Fingers lift and pull this part to open a sideboard's drawers and doors. It hangs in a steel post 10 mm across, through a 6 mm cross hole centred 7.5 mm above the backplate, and must swing there freely and fall back by its own weight. On the drawers it hangs over a flat field that ends 42 mm below the hole's centre, where a moulding begins. It has to go in after the post is fixed, and must not come out under a 200 N tug. Five are used in each sideboard, so at least 30,000 a year, indoors.

A closed ring couldn't enter the hole, so this one is bent open from 5 mm mild steel wire, hooked into the post from both sides and then squeezed shut. The last 3 mm gap then lies hidden in the middle of the post, with 3.5 mm of wire in the hole at each end. A plain round wire wouldn't stay there: the ring could slide round through the hole and bring its cut ends out to the fingers. So the wire is nipped flat to 7 mm wide and 3.1 mm thick, over 4 mm starting 4.5 mm from each end, and can't slide through the 6 mm hole. The ring can still shift by about 1 mm, or 2 mm when lifted, as the post's round sides then give the flats more room; at least 1.5 mm of wire stays in the hole at each end. The extra width stands square to the ring's plane; within that plane it would strike the post as the ring is lifted.

The mean radius is 16.5 mm, so the ring is 38 mm across and hangs 35 mm below the hole's centre, 7 mm clear of the moulding. The curve matters in the hole as well: over the post's width the bent wire takes about 5.9 mm of the 6 mm, so it still turns.

With the gap in the post, each half carries 100 N in a 200 N tug. The bending moment is at most 100 x 16.5 = 1650 N·mm, which gives 134 MPa in the wire, under the steel's 235 MPa yield. With the gap slid round to one side, the other half would carry all 200 N, and up to 269 MPa, which is over the yield; the nips keep the gap in the post, so that can't happen. They are thinner than the round wire, but reach at most 11 mm from the post's middle: 100 x 11 = 1100 N·mm gives 120 MPa there.

One radius all round needs just one bending tool. A pair of short jaws nips the wire near both ends before the ring goes into its post.

The part in FreeCAD (millimetres):

```python
"""Ring. Its origin is its pivot in the post; a larger radius gives the same wire, still open."""

import math
import FreeCAD as App
import Part
from FreeCAD import Vector

RING_R, RING_WIRE, RING_DROP = 16.5, 5, 16
RING_GAP = 3  # its ends lie in the post's eye
NIP_AT, NIP_L, NIP_W, NIP_T = 4.5, 4, 7, 3.1  # a flat nipped near each end, too wide for the 6 mm eye, keeps them there
RING_ARC = 360 - math.degrees(RING_GAP / RING_R)
radius = RING_R

ORIGIN, AXIS = Vector(0, 0, 0), Vector(0, 0, 1)


def bend(section, turn, angle):
    return section.revolve(ORIGIN, AXIS, angle).rotated(ORIGIN, AXIS, turn)


arc = RING_ARC * RING_R / radius
wire = Part.Face(Part.Wire(Part.makeCircle(RING_WIRE / 2, Vector(radius, 0, 0), Vector(0, 1, 0))))

inner, outer = radius - NIP_T / 2, radius + NIP_T / 2
h = (NIP_W - NIP_T) / 2
a, b = Vector(inner, 0, -h), Vector(inner, 0, h)
c, d = Vector(outer, 0, h), Vector(outer, 0, -h)
flat = Part.Face(Part.Wire([
    Part.LineSegment(a, b).toShape(),
    Part.Arc(b, Vector(radius, 0, NIP_W / 2), c).toShape(),
    Part.LineSegment(c, d).toShape(),
    Part.Arc(d, Vector(radius, 0, -NIP_W / 2), a).toShape(),
]))

start, nip = math.degrees(NIP_AT / radius), math.degrees(NIP_L / radius)
# the round wire gives way to a flat of the same area
ring = bend(wire, 0, start).multiFuse([
    bend(flat, start, nip),
    bend(wire, start + nip, arc - 2 * (start + nip)),
    bend(flat, arc - start - nip, nip),
    bend(wire, arc - start, start),
])

result = ring.rotated(ORIGIN, AXIS, 270 - arc / 2).translated(Vector(0, RING_R - RING_DROP - radius, 0))
Part.show(result)
```
